- Top of a satellite's boom cassette: it holds the boom's 9.7 kg end weight for launch and lets the boom out.
- Datum: centre of the outer face, z outward.
- Two side plates below, centred on y = ±62, 8 mm thick, with M4 holes at x = ±18. Their ends lie at z = -25.
- A 22 mm tube runs out through the centre. Its guide, 58 mm across, hangs underneath on M4 screws at y = ±23.
- The weight stops 0.5 mm above the face on four cone-point screws at x = ±20, y = ±40, pressed down with 350 N each.
- A 6 mm release pin crosses the weight's stem along x at z = -12.5. The stem, 21.8 mm across, sits in the tube's end. Its actuator screws in from +x: M10, 16 mm long.
- An M8 x 1 sensor sits at y = 42.
- Launch: 7 g pulling the weight off, 2.5 g across, at its centre 35 mm above the face.
- Four a year.

Holes enter this piece from three sides, so it is milled from a 6061 block. It is 60 x 138 mm and 25 mm thick, which leaves 7.5 mm of metal above and below the M10 thread.

Four 90 degree cups take the cone points, so the weight can't slide. Launch pulls it off with 9.7 x 7 g = 670 N, or 167 N per point. The side load tips it by 8.4 N m, up to 117 N more on the diagonal, and wedges each point up its cup with about 60 N. Together that is about 344 N against the 350 N preload, so no point should lift, but a vibration test must confirm it.

The release pin needs support on both sides of the stem. The actuator's nose holds it on one side, and a 6.1 mm reamed hole on the other. The tube's hole is 22.4 mm, countersunk at the outer face. All screws in that face are countersunk too, because only 0.5 mm is free under the weight.

The model, in FreeCAD:

```python
"""Cassette head. Here z = 0 is the inner face; the brief's datum, the outer face, is at z = 25."""

import FreeCAD as App
import Part
from FreeCAD import Vector

RELEASE_D = 6
CUP_D = 5
CUP_PILOT = 2
BOOM_D = 22
JACK_SPOTS = (40, 80)
SIDE_Y = 58
SIDE_T = 8
HEAD_T = 25
HEAD_W = 60
HEAD_SCREWS_X = (-18, 18)
GUIDE_SCREWS = 46
END_SWITCH_Y = 42
CLEAR = {2: 2.4, 3: 3.4, 4: 4.5, 5: 5.5, 6: 6.6, 8: 9}
X = Vector(1, 0, 0)
Z = Vector(0, 0, 1)


def corners(dx, dy, z=0):
    return [Vector(i * dx / 2, j * dy / 2, z) for i, j in ((1, 1), (-1, 1), (-1, -1), (1, -1))]


def bore(at, along, d, depth, blind=False, sink=0):
    """The cutters of one hole: the bore, its 90 degree countersink and its drill point."""
    r, lead = d / 2, max(sink - d, 0) / 2
    cutters = [Part.makeCylinder(r, depth + 1, at - along, along)]
    if lead:
        cutters.append(Part.makeCone(r + lead + 1, r, lead + 1, at - along, along))
    if blind:
        cutters.append(Part.makeCone(r, 0, 0.3 * d, at + along * depth, along))
    return cutters


def cup(point, along):
    """A 90 degree seat for a cone."""
    return bore(point, along, CUP_PILOT, CUP_PILOT, True, CUP_D)


SIDE_MID_Y = SIDE_Y + SIDE_T / 2
HEAD_SCREWS = [(x, k * SIDE_MID_Y) for x in HEAD_SCREWS_X for k in (1, -1)] + [(0, k * GUIDE_SCREWS / 2) for k in (1, -1)]

HEAD_HOLES = bore(Z * HEAD_T, -Z, BOOM_D + 0.4, HEAD_T, sink=BOOM_D + 2)
for x, y in HEAD_SCREWS:
    HEAD_HOLES += bore(Vector(x, y, HEAD_T), -Z, CLEAR[4], HEAD_T, sink=9.1)
HEAD_HOLES += bore(Vector(0, END_SWITCH_Y, HEAD_T), -Z, 8, HEAD_T)  # M8 x 1, the sensor's thread
HEAD_HOLES += bore(Vector(HEAD_W / 2, 0, HEAD_T / 2), -X, 10, (HEAD_W - BOOM_D) / 2 + 2)
HEAD_HOLES += bore(Vector(-HEAD_W / 2, 0, HEAD_T / 2), X, RELEASE_D + 0.1, (HEAD_W - BOOM_D) / 2 + 1)
for p in corners(*JACK_SPOTS, HEAD_T):
    HEAD_HOLES += cup(p, -Z)

head_l = 2 * (SIDE_Y + SIDE_T) + 6
head = Part.makeBox(HEAD_W, head_l, HEAD_T, Vector(-HEAD_W / 2, -head_l / 2, 0))
head = head.makeFillet(4, [e for e in head.Edges if e.BoundBox.ZLength > HEAD_T / 2])
for cutter in HEAD_HOLES:
    head = head.cut(cutter)

result = head
Part.show(result)
```
